A tapping head's housing spins around a gear carrier that a stop arm holds still. A plain bearing at the housing's mouth keeps the two concentric.

Measured from the mouth, inward:

- Housing: aluminium, bore 47.00 mm.
- Carrier journal: steel, 41.86 mm in diameter, from 3.4 to 10.2 mm, with a 0.3 mm chamfer at its outer end.
- A steel washer closes the space at 3.4 mm.
- At 10.2 mm the carrier has a rim 46.6 mm across. The rim must turn freely, but may lean on the bearing when the head is lifted.

The stop arm pushes sideways with 110 N at 500 rpm, 6 mm outside the mouth. Light running reaches 2,000 rpm. Grease is present, fine chips are possible, and the bearing must come out for service. We need 1,500 a year.

Side load is small. Over 6.1 mm of effective length, 110 N / (42 × 6.1) gives 0.43 MPa on average, at 1.1 m/s. Greased nylon suits that, and fine chips sink into it before they score the journal. But the arm acts 13 mm from the bearing's middle, so the edges carry several times the average, and wear needs a test.

The ring is turned from cast PA6, 47.07 mm outside and 42.00 mm inside. The 0.07 mm of interference makes a push fit that can be drawn out again. It also closes the bore by about the same amount, so roughly half of the 0.14 mm between free bore and journal remains as running play.

Length is 6.7 mm. That leaves 0.1 mm to the rim, which then runs free but has a nylon face to lean on. The inner end has 0.3 mm chamfers on both edges.

CAD program (OpenSCAD, mm):

```openscad
// Carrier bearing. z = 0 is its outer end, 3.4 mm inside the housing's mouth; z points inward.

$fn = 180;

BREAK = 0.3;  // broken edges
SHRINK = 0.07;
END_PLAY = 0.1;  // of the carrier, each way
WASHER_T = 0.5;
Z_CLIP = 1.15;
Z_CARRIER = 3.4;
Z_RING = 12;
BORE_D = 47;
CLIP_T = 1.75;
JOURNAL_D = 42;
RIM_T = 1.2;
RIM_TO = Z_RING - WASHER_T - END_PLAY - Z_CARRIER;
Z_LINER = Z_CLIP + CLIP_T + WASHER_T;
LINER_L = Z_CARRIER + RIM_TO - RIM_T - END_PLAY - Z_LINER;
LINER_D = BORE_D + SHRINK;  // a push fit in nylon, which takes half of the journal's play

// Half section of the liner, its upper edges broken.
module section() {
    polygon([
        [JOURNAL_D / 2, 0],
        [LINER_D / 2, 0],
        [LINER_D / 2, LINER_L - BREAK],
        [LINER_D / 2 - BREAK, LINER_L],
        [JOURNAL_D / 2 + BREAK, LINER_L],
        [JOURNAL_D / 2, LINER_L - BREAK]
    ]);
}

module bearing() {
    rotate_extrude() section();
}

bearing();
```
